This is the body of a dry battery housing for a submersible that dives to 610 m, where the sea presses with 6.1 MPa. Two band clamps of 480 mm bore, each 60 mm wide, hold it, centred 385 and 1,545 mm from its forward end. Inside lie two battery trays, each 864 mm long, end to end, and behind them 160 mm are wanted for a fuse and a contactor; the loaded trays need a bore of at least 410 mm. A flat cap closes each end. Its face seal lies between radii of 219 and 225 mm, and it has six 9 mm holes on a radius of 232 mm. The after cap comes off for battery service. Two housings are built a year.

The clamps set the outside at 480 mm, and the contents add up to 1,888 mm, so the tube is 1,890 mm long. I choose 6061-T6 tube: light, and strong as long as nothing is welded to it, which the clamps make possible.

The wall is 25 mm. Across the end face that gives a 4 mm land inside the seal, 6 mm for the seal, 3 mm of metal, an 8 mm thread and 4 mm outside it. A thinner wall would lose one of these.

The hoop stress is 2 × 6.1 × 240² / (240² − 215²) = 62 MPa. Buckling matters more: I estimate about 15 MPa, two and a half times the working pressure, to be proved by test. If only the inner land bears the cap, it sees 6.1 × π × 221.5² / 5,590 = 168 MPa.

The tube is sawn, both ends are faced in a lathe for the seals, and six M8 threads, 24 mm deep, are tapped in each. Then the tube is anodised, as bare 6061 pits in sea water.

The part in OpenSCAD (millimetres):

```openscad
// Pod tube.

$fn = 96;
eps = 0.01;

POD_D = 480;
POD_WALL = 25;
POD_LENGTH = 1890;

POD_SCREWS_R = 232;
POD_SCREWS_COUNT = 6;

SCREW_D = 8;
SCREW_CORE_D = 6.8;
SCREW_PITCH = 1.25;
SCREW_DEPTH = 24;

// Blind thread down from z = 0, with the core hole drilled three pitches further, to a drill's point.
module tapped(d, core, depth, pitch) {
    drilled = depth + 3 * pitch;
    rotate_extrude()
        polygon([
            [0, eps],
            [0, -drilled - 0.3 * core],
            [core / 2, -drilled],
            [core / 2, -depth],
            [d / 2, -depth],
            [d / 2, eps]
        ]);
}

module round_tube(d, wall, length) {
    linear_extrude(length)
        difference() {
            circle(d = d, $fn = 360);
            circle(d = d - 2 * wall, $fn = 360);
        }
}

module pod_screws() {
    for (k = [0 : POD_SCREWS_COUNT - 1])
        rotate(360 * k / POD_SCREWS_COUNT)
            translate([POD_SCREWS_R, 0, 0])
                tapped(SCREW_D, SCREW_CORE_D, SCREW_DEPTH, SCREW_PITCH);
}

difference() {
    round_tube(POD_D, POD_WALL, POD_LENGTH);
    translate([0, 0, POD_LENGTH]) pod_screws();
    mirror([0, 0, 1]) pod_screws();
}
```
